- Passes torque from a gearmotor to the outer plate of a rover's wheel: 5 N m steady, 15 N m peak, in both directions.
- The wheel has bearings of its own, so this part must not load the motor's shaft sideways or endwise.
- Measured from the motor's mounting face:
  - the shaft is 12 mm across and 30 mm long, with a key 4 mm wide and 16 mm long that stands 1.5 mm proud, from 12 to 28 mm;
  - the motor's screw heads, 8.5 mm across on a 42 mm circle, end at 10 mm;
  - the wheel plate lies from 27 to 31 mm, with a 20.3 mm centre hole and four M4 clearance holes on a 34 mm circle.
- Dusty, with frequent reversals.
- Yearly need: six.

At the peak the key pushes with 15 / 0.006 = 2,500 N on 16 x 1.45 mm, or 108 MPa, and it reverses all day. I choose 7075 for that, turned and reamed, with a broached keyway.

The bore is 12.1 mm and nothing holds the hub along the shaft, so it floats and carries torque only. It runs the full 21 mm from 11 to 32 mm, to cover the whole key.

A flange 42 mm across and 8 mm thick lies behind the plate and takes four M4 threads through its full thickness. At the peak each screw passes about 220 N. In front a 20 mm nose enters the plate's hole. Behind, the boss shrinks to 24 mm and stops 1 mm clear of the motor's screw heads.

CAD program (OpenSCAD, mm):

```openscad
// Wheel hub. z runs outward along the shaft, and the motor's mounting face lies at z = 128.

$fn = 96;

LEAD_IN = 0.4;
RIM_OUT = 159;
RING_T = 4;
HUB_START = 139;
HUB_D = 24;
HUB_FLANGE = 42;
FLANGE_T = 8;
HUB_CIRCLE = 34;
HUB_HOLE = 4;
HUB_NOSE = 20;
SHAFT_PLAY = 0.1;  // round a motor's shaft, where the driven piece has bearings of its own
MOTOR_SHAFT = 12;
BARREL_OUT = RIM_OUT - RING_T;
HUB_END = RIM_OUT + 1;
WHEEL_KEY = [4, 7.8];
eps = 0.01;

// Half section of the hub, with its sharp edges chamfered.
module half_section() {
    bore = (MOTOR_SHAFT + SHAFT_PLAY) / 2;
    body = HUB_D / 2;
    flange = HUB_FLANGE / 2;
    nose = HUB_NOSE / 2;
    flange_start = BARREL_OUT - FLANGE_T;

    polygon([
        [bore + LEAD_IN, HUB_START],
        [body - LEAD_IN, HUB_START],
        [body, HUB_START + LEAD_IN],
        [body, flange_start],
        [flange - LEAD_IN, flange_start],
        [flange, flange_start + LEAD_IN],
        [flange, BARREL_OUT - LEAD_IN],
        [flange - LEAD_IN, BARREL_OUT],
        [nose, BARREL_OUT],
        [nose, HUB_END - LEAD_IN],
        [nose - LEAD_IN, HUB_END],
        [bore + LEAD_IN, HUB_END],
        [bore, HUB_END - LEAD_IN],
        [bore, HUB_START + LEAD_IN]
    ]);
}

// Holes evenly spaced on a circle, from z down to depth.
module holes(d, circle_d, z, depth, count = 4, start = 45) {
    for (k = [0 : count - 1])
        rotate([0, 0, start + 360 * k / count])
            translate([circle_d / 2, 0, z - depth - eps])
                cylinder(d = d, h = depth + 2 * eps);
}

module keyway(key, z0, z1) {
    translate([0, -key[0] / 2, z0 - eps])
        cube([key[1], key[0], z1 - z0 + 2 * eps]);
}

module hub() {
    difference() {
        rotate_extrude() half_section();
        holes(HUB_HOLE, HUB_CIRCLE, BARREL_OUT, FLANGE_T);
        keyway(WHEEL_KEY, HUB_START, HUB_END);
    }
}

hub();
```
